This rear half of a pool robot's body includes the carrying handle, which takes 180 N upward at y 195. In mm from the middle plane (x), a line 165 ahead of the rear axle (y) and the floor (z), it laps the front half's 5 mm tongue at y 48, sits on posts at (±127, 74, 121), is screwed to the chassis at (±147, 62, 77) and (±70, 278, 77), and holds a lid collar by screws at (±80, 72). It clears a 168 wide basket ending at y 82, a 78 wide upward jet at y 149, a 32 wide charging turret at (70, 238), grip arms at y 35 to 53, 26 wide shaft bosses at y 139, z 63, axles at y 165, z 82, and 16 wide rollers at (±92, 274, 71). A liner is cemented under the handle, and on top a cap with 4 mm pegs at (±30, 188), (±87, 147) and (±100, 76). Sun, chlorine; 10,000 yearly.

The handle's load and the many openings decide this shell. It is moulded in ASA, which stands sun and pool water, and its leaning flanks let it leave the core upward. One slide opens the gap under the handle, through which the jet escapes. The four level screw holes at z 77 lie across the pull too, and take small slides in both flanks and the tail.

The jet reaches y 188, so a handle hole with a straight rear edge at y 178 would leave the rear bar standing 10 mm in the water. The middle of that edge is therefore hollowed about the jet's axis, to a radius of 40 mm at the handle's underside and, with the draft, 41 at its top. This clears the jet by 1 mm, and the 2.5 mm wall follows. The designers of the cap and the liner are asked for the same hollow, since a straight edge on either would stand in the jet too. The peg holes at y 188 and the air hole lie outside it. The bar keeps about 15 mm of depth at its middle: 180 N there on a 180 mm span gives 8100 N·mm, and its two upright walls, together 6.9 mm thick and 30 high, see about 8 N/mm², where ASA yields near 40.

The general wall is 2.5 mm. Around the handle and its roots the flanks grow to 4.4 mm, because the open gap makes the handle a cantilever, loaded nearly 100 mm from its root.

At the seam a rebate takes the front half's 5 mm tongue, so the two line up. The lower edge is notched upward for grips, bosses, axles and rollers, so the shell drops over them.

Six close peg holes would fight the scatter of two large mouldings. Only the left rear hole is a close 4 mm; the right rear one is a 4 × 4.8 mm slot pointing at it, and the other four are 4.8 mm. A further 4 mm hole lets air out of the handle.

The part in CadQuery (millimetres):

```python
"""Rear shell."""

import math
import cadquery as cq

WALL, DRAFT, FINE = 2.5, 1.0, 0.6  # FINE: the draft of ribs, bosses and bores
SIDES = (-1, 1)  # right, left
SMALL = dict(d=2.9, length=9.5, pilot=2.3, clear=3.3, boss=5.8)  # ISO 7049 tapping screws
LARGE = dict(d=3.5, length=13, pilot=2.8, clear=4.0, boss=6.8)
REAR_Y = 165
REAR_R = 82
SKIN = [
    (60, 148.5, -246, 186, 0.78, 279, 40),  # the tail lies behind the wheels
    (88, 146.5, -226, 176, 0.77, 277.5, 40),
    (112, 140, -207.5, 168, 0.76, 274, 44),
    (130, 135, -194, 163, 0.755, 261, 80),
    (148, 130, -180.5, 158, 0.745, 243, 110),
    (166, 125, -167, 154, 0.735, 229, 112),
    (204, 114.5, -138.5, 146, 0.71, 211, 102),
    (256, 100, -99.5, 134, 0.68, 203, 86),
]
SKIN_STEPS = [k / 9 - math.sin(2 * math.pi * k / 9) / 10 for k in range(10)]  # sections from row to row, closer together near the rows
SKIRT_Z = 66
SEAM_Y, SEAM_GAP, SEAM_LAP = 48, 0.3, 5
TOP_Z, TOP_TILT, TOP_EDGE = 209, 10, 4
TOP = cq.Plane(
    origin=(0, 0, TOP_Z),
    xDir=(1, 0, 0),
    normal=(0, -math.sin(math.radians(TOP_TILT)), math.cos(math.radians(TOP_TILT))),
)
NECK_Y, NECK_TOP, NECK_LOW, DECK_EDGE_Z = 97, 196, 172, 163
HANDLE_RISE = 9  # degrees by which the handle's underside climbs to the rear
HANDLE_HOLE = [(-90, 101, 8), (90, 101, 8), (72, 179, 40), (30, 179, 20), (0, 196.3, 41), (-30, 179, 20), (-72, 179, 40)]  # its rear edge is hollowed round the jet
HANDLE_VENT = (18, 192)
NECK_T, NECK_ZONE = 4.4, [(55, 300), (56.5, 140), (112, 140), (114, 185), (300, 185), (300, 300)]  # the wall is thicker in the handle and its roots
CAP_PEG = 4
CAP_PEGS = [(100, 76), (87, 147), (30, 188)]  # the rear pair, beside the place where the open lid lies, locates the cap
CAP_CLEAR = 4.8  # the length of the right rear peg's slot, and the holes of the four pegs on the arms
REAR_POSTS = [(127, 74)]
POST_Z = 121
FLANK_SCREW, TAIL_SCREW = (62, 77), (70, 77)  # (y, z) and (x, z)
COLLAR_SCREWS = [(94.5, 12), (80, 72)]
TAIL_ROLLER = (92, 273.8, 71)
TAIL_ROLLER_D = 18
TAIL_ROLLER_L = 16
GRIP_Y = (-91, 53)
GRIP_Z = (47, 74)
GRIP_ARM = 18
MODULE = 1.5
RING_TEETH = 60
PINION_TEETH = 17
PINION_AT = 216
SHAFT_BOSS_D = 26
SOCKET = (70, 238)
TURRET_D = 32
BASKET = [(-84, -133, 50), (84, -133, 50), (84, 82, 57), (-84, 82, 57)]


def tan(degrees):
    return math.tan(math.radians(degrees))


def polar(r, degrees, about=(0, 0)):
    return about[0] + r * math.cos(math.radians(degrees)), about[1] + r * math.sin(math.radians(degrees))


def both(*places):
    """Each place and its mirror image across the middle plane."""
    return [(s * p[0], *p[1:]) for p in places for s in SIDES]


def outline(corners, grow=0.0, z=0.0):
    """A closed wire at z through corners (x, y) or (x, y, radius), moved outward by grow."""
    points = [cq.Vector(c[0], c[1], z) for c in corners]
    flat = [cq.Vector(c[0], c[1], 0) for c in corners]
    way = math.copysign(1, sum(a.cross(b).z for a, b in zip(flat, flat[1:] + flat[:1])))
    spans = []
    for k, p in enumerate(points):
        a, b = (p - points[k - 1]).normalized(), (points[(k + 1) % len(points)] - p).normalized()
        p = p + cq.Vector(a.y + b.y, -a.x - b.x, 0) * (way * grow / (1 + a.dot(b)))
        r = corners[k][2] if len(corners[k]) > 2 else 0
        if not r:
            spans.append((p, None, p))
            continue
        r = max(r + grow * way * math.copysign(1, a.cross(b).z), 0.2)
        half = math.acos(max(-1, min(1, a.dot(b)))) / 2
        middle = p + (b - a).normalized() * (r * (1 / math.cos(half) - 1))
        spans.append((p - a * (r * math.tan(half)), middle, p + b * (r * math.tan(half))))
    edges = []
    for k, (start, middle, end) in enumerate(spans):
        if middle is not None:
            edges.append(cq.Edge.makeThreePointArc(start, middle, end))
        edges.append(cq.Edge.makeLine(end, spans[(k + 1) % len(spans)][0]))
    return cq.Wire.assembleEdges(edges)


def prism(corners, z0, z1, draft=0.0, grow=0.0, on="XY"):
    """The outline at z0, drawn to z1 and narrowing by draft on the way."""
    if draft:
        ends = [outline(corners, grow, z0), outline(corners, grow - abs(z1 - z0) * tan(draft), z1)]
        solid = cq.Solid.makeLoft(ends, True)
    else:
        solid = cq.Solid.extrudeLinear(outline(corners, grow, z0), [], cq.Vector(0, 0, z1 - z0))
    return cq.Workplane(obj=solid.moved(cq.Plane.named(on).location))


def slab(x0, x1, y0, y1, z0, z1):
    return cq.Workplane("XY").box(x1 - x0, y1 - y0, z1 - z0, centered=False).translate((x0, y0, z0))


def turned(profile, at=(0, 0)):
    """A profile of (radius, z), revolved about the z axis through at."""
    return cq.Workplane("XZ").polyline(profile).close().revolve(360, (0, 0, 0), (0, 1, 0)).translate((at[0], at[1], 0))


def peg(d, z0, z1, draft=0.0, at=(0, 0)):
    """A round of diameter d at z0 that narrows by draft toward z1."""
    return turned([(0, z0), (d / 2, z0), (d / 2 - abs(z1 - z0) * tan(draft), z1), (0, z1)], at)


def pilot(screw, z0, z1, at=(0, 0)):
    """A tapping screw's cored hole with its lead-in, from the mouth at z0."""
    r, way = screw["pilot"] / 2, math.copysign(1, z1 - z0)
    return turned([(0, z0 - way * 0.1), (r + 0.5, z0 - way * 0.1), (r + 0.05, z0 + way * 0.4), (r + 0.05 - abs(z1 - z0) * tan(FINE), z1), (0, z1)], at)


def cut_all(body, tools):
    for tool in tools:
        body = body.cut(tool)
    return body


def top_z(y, above=0.0):
    return TOP_Z + y * tan(TOP_TILT) + above / math.cos(math.radians(TOP_TILT))


def skin_row(z):
    """The row at any height, on curves through the given rows that never overshoot them."""
    rates = [[(v - u) / (b[0] - a[0]) for u, v in zip(a, b)] for a, b in zip(SKIN, SKIN[1:])]
    slopes = [rates[0], *([2 * p * q / (p + q) if p * q > 0 else 0 for p, q in zip(a, b)] for a, b in zip(rates, rates[1:])), rates[-1]]
    k = max(0, min(len(SKIN) - 2, sum(row[0] <= z for row in SKIN) - 1))
    h = SKIN[k + 1][0] - SKIN[k][0]
    t = (z - SKIN[k][0]) / h
    return [(1 + 2 * t) * (1 - t) ** 2 * a + t * (1 - t) ** 2 * h * p + t * t * (3 - 2 * t) * b + t * t * (t - 1) * h * q for a, b, p, q in zip(SKIN[k], SKIN[k + 1], slopes[k], slopes[k + 1])]


def skin_ring(z, inset):
    """The level outline at z, a wall of inset further in, as the Bezier points of its nose, flanks, corners and tail."""
    sizes = lambda row: (row[1], -row[2], row[5], (row[1] + row[5] - 2 * row[6]) / math.sqrt(2) + row[6])
    row = skin_row(z)
    w, nose, tail, corner = (v - inset * math.hypot(1, (b - a) / 2) for v, a, b in zip(sizes(row), sizes(skin_row(z - 1)), sizes(skin_row(z + 1))))
    r, waist, full = ((w + tail) / math.sqrt(2) - corner) / (math.sqrt(2) - 1), row[2] + row[3], row[4]
    pull = r * (1 - 4 * (math.sqrt(2) - 1) / 3)
    left = [[(0, -nose), (full * w, -nose), (w, waist - full * (nose + waist)), (w, waist)], [(w, waist), (w, tail - r)], [(w, tail - r), (w, tail - pull), (w - pull, tail), (w - r, tail)]]
    right = [[(-x, y) for x, y in curve[::-1]] for curve in left[::-1]]
    return [[cq.Vector(x, y, z) for x, y in curve] for curve in (*left, [(w - r, tail), (r - w, tail)], *right)]


def between(t, a, b, c, d):
    """The point at t on the cubic that passes a, b, c and d at even steps from 0 to 1."""
    return (
        a * ((1 - 3 * t) * (2 - 3 * t) * (1 - t) / 2)
        + b * (9 * t * (2 - 3 * t) * (1 - t) / 2)
        + c * (9 * t * (3 * t - 1) * (1 - t) / 2)
        + d * (t * (3 * t - 1) * (3 * t - 2) / 2)
    )


def ring_wire(curves):
    return cq.Wire.assembleEdges([cq.Edge.makeBezier(curve) for curve in curves])


def cone(inset=0.0):
    """The body's flanks, lofted from row to row, before the top plane cuts them off."""
    faces = [cq.Face.makeFromWires(ring_wire(skin_ring(row[0], inset))) for row in (SKIN[0], SKIN[-1])]
    for low, high in zip(SKIN, SKIN[1:]):
        rings = [skin_ring(low[0] + (high[0] - low[0]) * k / 3, inset) for k in range(4)]
        sections = [
            ring_wire([[between(t, *points) for points in zip(*curves)] for curves in zip(*rings)])
            for t in SKIN_STEPS
        ]
        band = cq.Solid.makeLoft(sections)
        # a copy gives each panel a surface of its own, so that neighbours stay separate faces
        faces += [face.copy() for face in band.Faces() if face.geomType() != "PLANE"]
    return cq.Workplane(obj=cq.Solid.makeSolid(cq.Shell.makeShell(faces)).fix())


def under_top(h=0.0):
    """All that lies below the tilted top plane, raised by h."""
    return cq.Workplane(TOP).workplane(offset=h).rect(500, 800).extrude(-300 - h)


def skin():
    """The whole body as one solid."""
    body = cone().intersect(under_top())
    return body.faces("%PLANE").faces(">Z").edges().fillet(TOP_EDGE)


def notch():
    """The gap under the handle, open to the rear."""
    return prism([(NECK_Y, NECK_TOP, 3), (NECK_Y + 1, NECK_LOW, 10), (NECK_Y + 30, DECK_EDGE_Z, 30), (320, DECK_EDGE_Z - 4), (320, NECK_TOP + (320 - NECK_Y) * tan(HANDLE_RISE))], -160, 160, on="YZ")


def upright_notch(y, width, z, x0, x1):
    """A gap in the skirt up to z that widens downward."""
    return prism([(y - width / 2 - 0.8, z - 40), (y + width / 2 + 0.8, z - 40), (y + width / 2, z, 3), (y - width / 2, z, 3)], x0, x1, on="YZ")


REAR = (REAR_Y, REAR_R)
PINION = polar(MODULE * (RING_TEETH - PINION_TEETH) / 2, PINION_AT, REAR)


def rib(a, b, z0, z1, t=1.8):
    """A rib from a to b, t thick at its root z0."""
    side = cq.Vector(b[1] - a[1], a[0] - b[0], 0).normalized() * (t / 2)
    return prism([(p[0] + s * side.x, p[1] + s * side.y) for p, s in ((a, 1), (b, 1), (b, -1), (a, -1))], z0, z1, FINE)


def boss(screw, root, mouth, at=(0, 0)):
    """A screw boss that is widest at its root."""
    return peg(screw["boss"], mouth, root, -FINE, at)


def hatch():
    """The opening in the shells' top through which the basket goes."""
    return prism(BASKET, 175, 235, -DRAFT, grow=0.6)


def collar_pad_z(y):
    return top_z(y) - 4.5


def shell_room(posts, screws, more=()):
    """The room inside a shell, less the bosses that stand on the chassis posts and the pads under the collar's screws."""
    room = cone(WALL).intersect(under_top(-WALL))
    room = cut_all(room, [rib(at, (at[0] * 1.15, at[1] * (1.1 if at[1] < 0 else 1)), 150, POST_Z + 1, 2) for at in both(*posts)])
    room = cut_all(room, [boss(LARGE, 180, POST_Z, at) for at in both(*posts)])
    room = cut_all(room, [peg(8.6, top_z(at[1]) + 2, collar_pad_z(at[1]), DRAFT, at) for at in both(*screws)])
    return cut_all(room, more)


def shell_holes(posts, screws):
    return [pilot(LARGE, POST_Z, POST_Z + 26, at) for at in both(*posts)] + [peg(LARGE["clear"], 200, 240, at=at) for at in both(*screws)]


def skirt_gaps():
    """Where the grips, the drive shafts' bosses with the rear axles, and the tail rollers pass the rear shell's skirt."""
    x, y, z = TAIL_ROLLER
    rollers = [
        upright_notch(s * x, TAIL_ROLLER_L + 1.4, z + TAIL_ROLLER_D / 2 + 2, y - 10, y + 20).rotate((0, 0, 0), (0, 0, 1), 90)
        for s in SIDES
    ]
    return [
        upright_notch(GRIP_Y[1] - GRIP_ARM / 2, GRIP_ARM + 1, GRIP_Z[1] + 0.5, -200, 200),
        upright_notch(PINION[0], SHAFT_BOSS_D + 1, PINION[1] + SHAFT_BOSS_D / 2 + 1, -200, 200),
        upright_notch(REAR_Y, 28, REAR_R + 12, -200, 200),
        *rollers,
    ]


def skirt_screws():
    """Where the heads of the rear shell's four level screws bear, facing outward."""
    flank, tail = skin_row(FLANK_SCREW[1])[1] - 0.6, skin_row(TAIL_SCREW[1])[5] - 0.6
    return [cq.Plane((s * flank, *FLANK_SCREW), (0, 1, 0), (s, 0, 0)) for s in SIDES] + [
        cq.Plane((s * TAIL_SCREW[0], tail, TAIL_SCREW[1]), (1, 0, 0), (0, 1, 0)) for s in SIDES
    ]


def skirt_screw_hole(seat):
    hole = turned([(0, -5), (SMALL["clear"] / 2, -5), (SMALL["clear"] / 2, 0), (3.5, 0), (4.5, 3), (0, 3)])
    return cq.Workplane(obj=hole.val().moved(seat.location))


def charge_hole():
    return peg(TURRET_D, 120, 165, -DRAFT, SOCKET)


def top_hole(d, at, length=None):
    """An upright hole through the shell's top; with a length, a slot along x."""
    hole = cq.Workplane("XY", origin=(at[0], at[1], top_z(at[1]) - 5))
    hole = hole.slot2D(length, d) if length else hole.circle(d / 2)
    return hole.extrude(7)


def handle_hole(grow=0.0, draft=1.5):
    return prism(HANDLE_HOLE, 250, 185, draft, grow)


def make_rear_shell():
    part = skin().intersect(slab(-200, 200, SEAM_Y + SEAM_GAP / 2, 300, SKIRT_Z, 300))
    neck = prism(NECK_ZONE, -200, 200, on="YZ").cut(cone(NECK_T))
    part = part.cut(shell_room(REAR_POSTS, COLLAR_SCREWS[1:], [handle_hole(WALL), neck]))
    part = part.cut(handle_hole())
    part = part.cut(notch())
    part = part.cut(slab(-100, 100, 90, 190, 180, NECK_TOP))
    part = part.cut(hatch())
    # rebate for the front shell's tongue
    part = part.cut(cone(1.15).intersect(slab(-200, 200, 40, SEAM_Y + SEAM_LAP + SEAM_GAP, 50, 202.5)))
    part = cut_all(part, skirt_gaps())
    part = cut_all(part, shell_holes(REAR_POSTS, COLLAR_SCREWS[1:]))
    part = cut_all(part, [skirt_screw_hole(seat) for seat in skirt_screws()])
    # a close hole and a slot in line with it locate the handle cap; its other pegs stand clear
    *arms, right, left = both(*CAP_PEGS)
    part = cut_all(part, [top_hole(CAP_PEG, left), top_hole(CAP_PEG, right, CAP_CLEAR)] + [top_hole(CAP_CLEAR, at) for at in arms])
    # holes for the air in the handle and the charge plug
    return cut_all(part, [top_hole(CAP_PEG, HANDLE_VENT), charge_hole()])


result = make_rear_shell()
```
